A robot's head consists of a stereo camera and a housing that joins it to the neck. The housing is wanted, 40 a year.

- Datum: the top of the neck's end plate, the centre plane and the camera's back.
- The camera is 175 mm wide, 32 deep and 40 high, and weighs 230 g. It lies from 1.5 to 41.5 mm above the plate, with a free view ahead. Its back has M3 threads 50 mm to each side, 23 mm up. Its cable, 6 mm thick, leaves midway between them.
- The neck plate is 84 mm wide and 5 mm thick. It has M4 threads 23 mm to each side, 11 and 51 mm behind the camera.
- The camera's cable rises through a 22 mm hole in the plate, 17 mm behind the camera. It must not chafe on the metal.
- A flat lid, 4 mm thick, closes the top at 46 mm. Its holes lie over the M4 threads.
- The head may be knocked by hand.

The camera sets the layout: it needs an open front, something firm behind it and a way for its cable. I print the hood in PA12 from nylon powder, since walls, posts and sleeve then come as one piece without a mould.

The front is cut away 176 mm wide, half a millimetre more than the camera on each side. Behind it stands a 3 mm partition with two holes for the M3 screws and a 14 mm hole for the cable.

The side walls are 5 mm thick, because they take the knocks, and the floor is 3 mm. Four posts, 11 mm across, rise from the floor to the lid. Long M4 screws pass through lid and posts into the neck plate, so one set of screws holds hood and lid and the nylon is only squeezed.

Under the floor a sleeve of 21.4 mm enters the plate's hole. Its 18 mm bore keeps the cable off the metal edge.

CAD program (CadQuery, mm):

```python
"""Head hood. z = 0 is its top, 46 mm above the neck plate; y = 0 is its front edge, 33 mm ahead of the camera's back, and y runs backward."""

import cadquery as cq

SHELL_GAP = 0.6
NECK_CAP_T = 5
HEAD_H = 46
HEAD_PLATE_T = 4
HOOD_WALL = 5
HEAD_OUTLINE = ((94, 0), (104, 48), (80, 98), (40, 130))  # one side
HEAD_SCREWS = [(x, y) for x in (-23, 23) for y in (44, 84)]
CAMERA = (175, 32, 40)
CLEAR = {2.5: 2.9, 3: 3.4, 4: 4.5, 5: 5.5, 6: 6.6, 8: 9, 12: 13}


def both_sides(points):
    return [*points, *((-x, y) for x, y in points[::-1])]


HEAD_DUCT, DUCT_SLEEVE = ((0, 50), 18), 22  # the hood's sleeve lines the cable's hole in the neck plate


def head_plan(inset=0):
    points = both_sides([(HEAD_OUTLINE[0][0], -30), *HEAD_OUTLINE])
    plan = cq.Wire.makePolygon([cq.Vector(x, y, 0) for x, y in points], close=True)
    plan = plan.fillet2D(45, [v for v in plan.Vertices() if v.Y > 1])
    wires = plan.offset2D(-inset, "intersection") if inset else [plan]
    return cq.Workplane("XY").newObject(wires).toPending()


# Shell, open at the top and cut off at the front edge
hood = (
    head_plan()
    .extrude(-HEAD_H)
    .cut(head_plan(HOOD_WALL).extrude(-(HEAD_H - 3)))
    .cut(cq.Workplane("XY").box(300, 50, 3 * HEAD_H).translate((0, -25, 0)))
)

# Screw posts and the wall behind the camera
floor = cq.Workplane("XY", origin=(0, 0, -HEAD_H))
hood = hood.union(floor.pushPoints(HEAD_SCREWS).circle(5.5).extrude(HEAD_H - HEAD_PLATE_T))
hood = hood.union(
    floor.center(0, CAMERA[1] + 2.5)
    .rect(2 * HEAD_OUTLINE[0][0] + 8, 3)
    .extrude(HEAD_H - HEAD_PLATE_T)
)

# Room for the camera
hood = hood.cut(cq.Workplane("XY").box(CAMERA[0] + 1, 2 * CAMERA[1] + 2, 3 * HEAD_H))

# Cable sleeve and its duct
hood = hood.union(
    cq.Workplane("XY", origin=(*HEAD_DUCT[0], -HEAD_H))
    .circle((DUCT_SLEEVE - SHELL_GAP) / 2)
    .extrude(-(NECK_CAP_T + 1))
)
hood = hood.cut(
    cq.Workplane("XY", origin=(*HEAD_DUCT[0], 4 - HEAD_H))
    .circle(HEAD_DUCT[1] / 2)
    .extrude(-(NECK_CAP_T + 6))
)

# Camera screws and cable way through the wall
behind_wall = cq.Workplane("XZ", origin=(0, CAMERA[1] + 5, -HEAD_H / 2))
hood = hood.cut(behind_wall.pushPoints([(-50, 0), (50, 0)]).circle(CLEAR[3] / 2).extrude(5))
hood = hood.cut(behind_wall.circle(14 / 2).extrude(5))

# Head plate screws
hood = hood.cut(
    cq.Workplane("XY").pushPoints(HEAD_SCREWS).circle(CLEAR[4] / 2).extrude(-HEAD_H)
)

result = hood
```
